Two parallel steel plates form the head of a jib crane. This part keeps them apart wherever a tie bolt crosses the gap.

- The plates' inner faces are 88 mm apart, and each plate is 10 mm thick.
- An M12 bolt passes through 13 mm holes in both plates and through this part.
- At some bolts a square-sided tube runs past, its face 12 mm from the bolt's axis. It must not be touched.
- The crane's main forces cross at other joints. Here there is only the bolt's clamping.
- Indoors, painted surroundings.
- Nine per crane, 1,350 a year.

Length is what matters here: if one of these is short, the plates bow when the bolt is tightened. Each is cut from S235 tube and faced to 88 mm on the lathe. The ends stay bare, because paint would add to the length and creep under the bolt.

The bore is 13 mm, like the plates' holes, so the M12 bolt drops through all three. A 20 mm outside diameter leaves 2 mm to the tube running past.

Chamfers of 0.5 mm keep burrs off the seats. They leave an end face from 14 to 19 mm, or 130 mm². At 235 MPa that yields at about 30 kN, so the bolt is tightened only enough to tie the plates, not to its full preload.

CAD program (CadQuery, mm):

```python
"""Sleeve. Keeps the side plates apart at each bolt outside the tubes."""

import cadquery as cq

FRAME_W = 88
SLEEVE_D, SLEEVE_BORE = 20, 13
edge = 0.5

result = (
    cq.Workplane("XY")
    .circle(SLEEVE_D / 2)
    .circle(SLEEVE_BORE / 2)
    .extrude(FRAME_W)
    .edges("%CIRCLE")
    .chamfer(edge)
)
```
